Between strokes of a stamping die, thin steel strip must float 6 mm above the die face. Sprung pins hold up its middle, and this is the pin.

It slides in an 18 mm bore through a die plate 45 mm thick. Under that plate is an opening 32 mm wide and 25 mm deep, closed below by a steel shoe. The spring, 20 mm outside, stands in the shoe with its foot 88 mm below the die plate's underside. It gives 34 N at a length of 70 mm and 49 N at 63.5 mm. The die plate must stop the pin at the top. The press pushes it down 6.5 mm, 30 times a minute, and it must not bottom.

Some pins stand midway between rows of dimples, 21 mm apart, that hang 1.2 mm below the strip and are 6.5 mm across. Four of the pins stand in a wide bay, milled 2 mm deep into the die face to give the dimples room. A new strip end may droop to the die face and must ride up over the pin. Oily surroundings. Each tool takes 22, so 88 a year.

The nose is a cone, from the 17.85 mm stem down to a 4 mm flat tip. It starts 2.5 mm below the die face, which is 0.5 mm below the bay's floor, so a strip end sliding along either one meets a slope and climbs it. A cone from only 0.5 mm below the die face would leave 1.5 mm of straight stem above the bay's floor, and a strip end that sags onto the floor would butt against it. The small tip also keeps clear of the dimples by about 4.3 mm. A flat top as wide as the stem would reach 8.9 mm from the axis, while the dimples begin at 7.25 mm, and would catch them.

The head is 29 mm across and cannot pass the 18 mm bore, so the die plate stops it. It is 18 mm tall. This sets the spring at 70 mm and leaves 7 mm of travel in the 25 mm opening, 0.5 mm more than the press uses.

The stem has 0.15 mm of play. The pin only lifts and does not locate the strip, so a free fit serves.

It is turned in one piece from O1 tool steel, hardened to 56 HRC because strip slides over the tip, and ground.

The model, in OpenSCAD:

```openscad
// Lift pin.

$fn = 96;

LIFT = 6;
DIE_T = 45;
LIFT_PIN_D = 18;
CONE_Z = DIE_T - 2.5;  // 0.5 below the floor of the bay
PIN_TIP_D = 4;
LIFT_PIN_STEM = LIFT_PIN_D - 0.15;
HEAD_D = 29;
HEAD_H = 18;

// A piece revolved about z from the corners [diameter, z] of its section.
module turned(profile) {
    rotate_extrude()
        polygon([for (p = profile) [p[0] / 2, p[1]]]);
}

d = LIFT_PIN_STEM;
top = DIE_T + LIFT;

turned([
    [0, -HEAD_H],
    [HEAD_D, -HEAD_H],
    [HEAD_D, 0],
    [d, 0],
    [d, CONE_Z],
    [PIN_TIP_D, top],
    [0, top]
]);
```
